Sixteen bond wires bring 300 A from a power switch to this conductor, and one busbar foot takes it away. It lies on a ceramic plate, 52 x 40 mm; places are from the plate's middle, in mm.

- Wires: 0.4 thick, side by side from x = -18.9 to -1.9; each is pressed down between y = 10.2 and 11.6.
- Busbar foot: x = -14.8 to -10.8, y = 12.6 to 18.6.
- Neighbouring conductors end at y = 8.8 in front, x = 0.5 on the right and x = -21.3 on the left. Up to 1200 V stands between them; keep at least 0.8 clear, under gel.
- At least 0.8 of ceramic stays bare at the edge, y = 20.
- Needed: 200,000 a year.

The wires need a long landing and the foot needs depth behind them, so the track is a rectangle of 19.3 x 9.2 mm. It spans x -20.3 to -1 and y 9.8 to 19. The front edge is 0.4 mm ahead of the wire stitches and 1 mm from the next conductor. On the right the gap is 1.5 mm.

Only four of the wires end straight in front of the foot, 1 mm from it. The other twelve feed it from the sides; the eight on the right bring 150 A over up to 9 mm. Across the track's 9.2 x 0.3 mm that is 54 A/mm², or about 0.02 W of heat per mm² of track, which warms it by less than 1 K over the cooled side of the ceramic. Foil of 0.3 mm is enough.

It is oxygen-free copper, blanked, with 0.4 mm corner radii, and left bare so that it bonds to the ceramic and takes copper wires directly.

CAD program (CadQuery, mm):

```python
"""Minus track."""

import cadquery as cq

SUBSTRATE_W = 52
SUBSTRATE_L = 40
COPPER_T = 0.3
BARE_RIM, GAP, TRACK_R = 1, 1, 0.4
COPPER_X, COPPER_Y = SUBSTRATE_W / 2 - BARE_RIM, SUBSTRATE_L / 2 - BARE_RIM
RAIL_W, RAIL_PITCH = 1.5, 2.2  # gate and sense tracks
GATE_X = COPPER_X - RAIL_W / 2
SENSE_X = GATE_X - RAIL_PITCH
FIELD_X, FIELD_Y = SENSE_X - RAIL_W / 2 - GAP, 10.5  # the copper under the chips
SWITCH_Y = -1.7  # the middle of the chips' fields; it leaves room for the minus foot beside the wires
FIELD_BACK = SWITCH_Y + FIELD_Y
MINUS_TRACK = [(-FIELD_X, FIELD_BACK + GAP), (-GAP, FIELD_BACK + GAP), (-GAP, COPPER_Y), (-FIELD_X, COPPER_Y)]

result = cq.Workplane("XY").polyline(MINUS_TRACK).close().extrude(COPPER_T).edges("|Z").fillet(TRACK_R)
```
